- Body of a robot hand's thumb drive, lying in the heel of the palm; it also ties foot and heel plate together. 10 a year.
- Datum: the thumb's swing axis is x; the thumb leaves along +z, palm toward −y.
- Barrel: 22 mm long, 10 mm radius, swings −5 to 35° in two flanged bushes, 8 mm outside. A screw head of 3 mm on its +x end, 7 mm from the axis and at 35° from y, is to stop it 1° past each end.
- Foot on x = 13.5: M2.5 at y = 4, z = −18 and −33.
- Heel plate on x = −13.5: M2 at y = −10.8, z = −26 and −35.2.
- Palm frame on y = 15.5: M2.5 at x = 6.5, z = −18 and −33; 2 mm dowels at (1.5, −20) and (2, −30).
- Three drives, 10 mm, at (±5.5, −6) and (−5.5, 8.5), seated at z = −29.5 by M9 × 0.5 noses. Each moves a slider with a 9.72 mm skirt, a 6 mm wide ear that ends 9.6 mm from the drive's axis, and under the ear a 3.92 mm leg, 7.6 mm from that axis. In the order above, the ears point 107°, 73° and −17° from x.
- 200 N along each drive.

Three neighbours bolt to three faces, and the barrel needs both its bushes in line, so this is one block of 7075 milled on all six sides. The bush seats are reamed through together.

Foot and heel plate set the width at 27 mm. That leaves nearly 3 mm of wall beside the drives. Above them the block opens into two cheeks, 2.3 mm thick and 22.4 mm apart, with the barrel between them.

A bar in front, from z = −8.5 to −2, ties the cheeks together. It is relieved for the sliders and is 1.2 mm thick at its thinnest. Below it a window opens the front.

The stop needs no extra piece. The +x cheek has a curved slot, 3.2 mm wide, on the screw's 7 mm radius. Its length allows for the head's 0.1 mm of side play, so the head meets the ends at −6 and 36°. Set screws from the sides lock the drives.

CAD program (CadQuery, mm):

```python
"""Thumb housing."""

import math
import cadquery as cq


def polar(radius, angle):
    return cq.Vector(radius * math.cos(math.radians(angle)), radius * math.sin(math.radians(angle)))


def heading(v):
    return math.degrees(math.atan2(v.y, v.x))


X, Y, Z = cq.Vector(1, 0, 0), cq.Vector(0, 1, 0), cq.Vector(0, 0, 1)
PIN_FREE = 2.03
PITCH = {1.6: 0.35, 2: 0.4, 2.5: 0.45, 3: 0.5, 6: 0.5, 9: 0.5}
HEADS = {("ISO4762", 1.6): 3, ("ISO4762", 2.5): 4.5, ("ISO7045", 2): 4}
LEAD_IN, EDGE_BREAK, EDGE_BEVEL = 0.3, 0.2, 0.5
PIVOT_BUSH = 8
BOND = 0.02  # play for the retaining compound round a bush
PIVOT_SEAT = PIVOT_BUSH + BOND
SWING = (-5, 35)
OVERRUN = 1  # from the end of a range to its stop
FRONT = -13
BACK = 15.5
TOP = -13
BOTTOM = -37.5
LUG = 2.3
HORN_TOP = 7.5
DRIVE_X, FRONT_ROW, REAR_ROW, EAR_SKEW = 5.5, -6, 8.5, 17
DRIVES = {  # place, and the way that the slider's ear points
    "right": (cq.Vector(DRIVE_X, FRONT_ROW), 90 + EAR_SKEW),
    "left": (cq.Vector(-DRIVE_X, FRONT_ROW), 90 - EAR_SKEW),
    "rear": (cq.Vector(-DRIVE_X, REAR_ROW), -EAR_SKEW),
}
LOCK_Z = -35.7
GREASE_THREAD = 2.5
FRAME_SCREWS = ((6.5, -18), (6.5, -33))  # x, z
FRAME_DOWELS = ((1.5, -20), (2, -30))
DRIVE_D = 10
DRIVE_END = -59.5
ENCODER_LONG, MOTOR_LONG, STAGES_LONG = 4, 20, 6
NOSE_D, NOSE_LONG, NOSE_RUN_OUT = 9, 2.5, 0.8  # the nose is the outer ring of the screw's four-point bearing
DRIVE_FACE = DRIVE_END + ENCODER_LONG + MOTOR_LONG + STAGES_LONG
NOSE_END, DRIVE_SEAT = DRIVE_FACE + NOSE_LONG, DRIVE_D + 0.1
SLIDER_BORE = 9.8
SLIDER_ROOM = 10.4
EAR_WIDE, EAR_END, EAR_ROOM, EAR_BLEND = 6, 6.6, 0.15, 6
LEG_AT = 7.6
LEG_BORE = 4
INNER_RADIUS = 1.6
HEAD_ROOM = 3.2
THUMB_HALF = 13.5
BARREL_RADIUS = 10
PILLAR, PILLAR_STEP, WINDOW_FROM, WINDOW_DEEP = (-8.5, -2), 0.6, -17, 3.6
THUMB_GREASE_Z = -24.5
SWING_STOP = polar(7, 35)  # a screw's head in the barrel runs in a slot of the +x cheek
FOOT_SCREWS = ((4, -18), (4, -33))  # y, z in the thumb housing
HEEL_SCREWS = ((-10.8, -35.2), (-10.8, -26))


def slab(x0, x1, y0, y1, z0, z1):
    return cq.Workplane("XY", origin=(x0, y0, z0)).box(x1 - x0, y1 - y0, z1 - z0, centered=False)


def hole(body, at, way, d, deep, lead=0):
    """A round hole from at, with a 45 degree lead-in or countersink."""
    at = cq.Vector(at)
    body = body.cut(cq.Workplane(obj=cq.Solid.makeCylinder(d / 2, deep, at, way)))
    if lead:
        body = body.cut(cq.Workplane(obj=cq.Solid.makeCone(d / 2 + lead, d / 2, lead, at, way)))
    return body


def tapped(body, at, way, d, deep):
    """A blind thread; its core hole goes two pitches further."""
    body = hole(body, at, way, d, deep)
    return hole(body, at, way, d - PITCH[d], deep + 2 * PITCH[d])


def reamed(body, at, way, d, deep):
    """A blind dowel hole; its drilled hole goes a little further."""
    body = hole(body, at, way, d, deep, LEAD_IN)
    return hole(body, at, way, round(d - 0.2, 1), deep + 0.6)


def keyhole(body, ear, long):
    """A slider's way: the round body, and the ear along +x."""
    r, half = body / 2, ear / 2
    blend_x = math.sqrt((r + EAR_BLEND) ** 2 - (half + EAR_BLEND) ** 2)
    touch_x = blend_x * r / (r + EAR_BLEND)
    touch_y = (half + EAR_BLEND) * r / (r + EAR_BLEND)
    return (
        cq.Workplane("XY")
        .moveTo(touch_x, -touch_y)
        .threePointArc((-r, 0), (touch_x, touch_y))
        .tangentArcPoint((blend_x, half), relative=False)
        .lineTo(EAR_END, half)
        .threePointArc((EAR_END + half, 0), (EAR_END, -half))
        .lineTo(blend_x, -half)
        .tangentArcPoint((touch_x, -touch_y), relative=False)
        .close()
        .extrude(long)
    )


def drive_ways(body):
    """From below: each drive's seat and thread, and the reamed bore for its slider's leg. From above: the bore for the skirt, and the room for the ear."""
    for at, ear in DRIVES.values():
        body = hole(body, at + Z * BOTTOM, Z, DRIVE_SEAT, DRIVE_FACE - BOTTOM)
        body = hole(body, at + Z * DRIVE_FACE, Z, NOSE_D, NOSE_LONG + NOSE_RUN_OUT)
        body = hole(body, at + polar(LEG_AT, ear) + Z * BOTTOM, Z, LEG_BORE, NOSE_END - BOTTOM)
        way = keyhole(SLIDER_BORE, EAR_WIDE + 2 * EAR_ROOM, TOP - NOSE_END)
        body = body.cut(way.rotate((0, 0, 0), (0, 0, 1), ear).translate(at + Z * NOSE_END))
        body = hole(body, at + Z * TOP, -Z, SLIDER_BORE - 2 * EDGE_BREAK, 1, 2 * EDGE_BREAK)
        body = hole(body, at + Z * TOP, Z, SLIDER_ROOM, HORN_TOP - TOP)
    return body


def frame_holes(body):
    for x, z in FRAME_SCREWS:
        body = tapped(body, (x, BACK, z), -Y, 2.5, 6.3)
    for x, z in FRAME_DOWELS:
        body = reamed(body, (x, BACK, z), -Y, PIN_FREE, 2.6)
    return body


def swing_slot(x):
    """The head of the stop screw meets its ends just past the swing's range."""
    radius, half = SWING_STOP.Length, HEAD_ROOM / 2
    spare = math.degrees((HEAD_ROOM - HEADS["ISO4762", 1.6]) / 2 / radius)
    start = heading(SWING_STOP) + SWING[0] - OVERRUN + spare
    end = heading(SWING_STOP) + SWING[1] + OVERRUN - spare
    middle = (start + end) / 2
    return (
        cq.Workplane("YZ", origin=(x, 0, 0))
        .moveTo(*polar(radius + half, start).toTuple()[:2])
        .threePointArc(polar(radius + half, middle), polar(radius + half, end))
        .threePointArc(polar(radius, end) + polar(half, end + 90), polar(radius - half, end))
        .threePointArc(polar(radius - half, middle), polar(radius - half, start))
        .threePointArc(polar(radius, start) + polar(half, start - 90), polar(radius + half, start))
        .close()
        .extrude(LUG)
    )


def thumb_set_screws():
    """A lock for each drive, and the grease plug in the -x face."""
    return [*((at, LOCK_Z) for at, _ in DRIVES.values()), (DRIVES["left"][0], THUMB_GREASE_Z)]


gap = THUMB_HALF - LUG

# the front slope aims at 145 degrees on the barrel, and meets it a little earlier
slope = heading(polar(BARREL_RADIUS, 145) - cq.Vector(FRONT, PILLAR[1]))
meets = 2 * (slope + 90) - 145
housing = (
    cq.Workplane("YZ")
    .moveTo(FRONT, BOTTOM)
    .lineTo(BACK, BOTTOM)
    .lineTo(BACK, TOP)
    .lineTo(*polar(BARREL_RADIUS, 20).toTuple()[:2])
    .threePointArc(polar(BARREL_RADIUS, 90), polar(BARREL_RADIUS, meets))
    .lineTo(FRONT, PILLAR[1])
    .close()
    .extrude(THUMB_HALF, both=True)
    .faces("<X")
    .edges()
    .chamfer(EDGE_BEVEL)
)
housing = housing.cut(slab(-gap, gap, FRONT + LUG, BACK, TOP, BARREL_RADIUS))
housing = housing.cut(slab(-gap, gap, FRONT, 0, PILLAR[1], BARREL_RADIUS))
window = slab(-gap, gap, FRONT, FRONT + WINDOW_DEEP, WINDOW_FROM, PILLAR[0]).edges("|Y").fillet(INNER_RADIUS)
housing = housing.cut(window)
housing = housing.cut(slab(-gap, gap, FRONT, FRONT + PILLAR_STEP, PILLAR[0] - INNER_RADIUS, PILLAR[1]))
housing = housing.cut(swing_slot(gap))
housing = drive_ways(housing)
housing = frame_holes(housing)
for way in (X, -X):
    housing = hole(housing, way * THUMB_HALF, -way, PIVOT_SEAT, LUG, LEAD_IN)
for at, z in thumb_set_screws():
    housing = hole(
        housing,
        (math.copysign(THUMB_HALF, at.x), at.y, z),
        X * -math.copysign(1, at.x),
        2 if z == LOCK_Z else GREASE_THREAD,
        THUMB_HALF - DRIVE_X,
    )
for y, z in FOOT_SCREWS:
    housing = tapped(housing, (THUMB_HALF, y, z), -X, 2.5, 4.3)
for y, z in HEEL_SCREWS:
    housing = tapped(housing, (-THUMB_HALF, y, z), X, 2, 3.2)

result = housing
```
